When a punch press regrips a long sheet, an air cylinder presses the sheet down with 1080 N through a round pad of 40 mm, its edge chamfered by 1 mm, and this part is the fixed support beneath it. It sits in a 20 mm steel table plate, in an 18 mm through hole whose mouth is opened to 23 mm for the first 1.5 mm, and must hold the sheet's underside 5 mm above the table. Sheets slide across it all day, and sheet clamps, whose lower lips travel 2 mm above the table and can swing upward, must ride over it from any side. A circle of 90 mm around the hole is free, nothing may show under the table, and 120 are needed a year.

Since sheet and clamps come from any direction, the part is round, and turning makes it in C45 bar without further shaping.

The top is a 40 mm flat, so the pad's 38 mm face is backed all over and can't bend the sheet over an edge. The pressure is only 1080 / 1134 mm² = 0.95 N/mm².

From the top a cone widens to 56 mm, a slope of about 27°. It ends in a rim 1 mm high, below the clamps' lips at 2 mm, so a lip always meets the slope and climbs.

An 18.06 mm spigot is pressed into the 18 mm hole, which needs no screw in the sliding face. It is 16 mm long, so it ends 4 mm short of the table's underside, and a 1 mm chamfer starts it straight. The broad shoulder seats on the table around the 23 mm recess and sets the height.

CAD program (OpenSCAD, mm):

```openscad
// Hold-down anvil. Pressed into the table, with its top at the pass line; the sheet's edge rides up its cone.

$fn = 180;

PASS_Z = 935;   // top of the dies and balls
TABLE_Z = 930;  // top of the table plates
BALL_CUP = 18;

spigot = BALL_CUP + 0.06;
top = PASS_Z - TABLE_Z;

// A half section of [diameter, z], revolved about z.
module spun(points) {
    rotate_extrude()
        polygon([for (p = points) [p[0] / 2, p[1]]]);
}

spun([
    [0, -16], [spigot - 2, -16], [spigot, -15], [spigot, 0],
    [56, 0], [56, 1], [40, top], [0, top]
]);
```
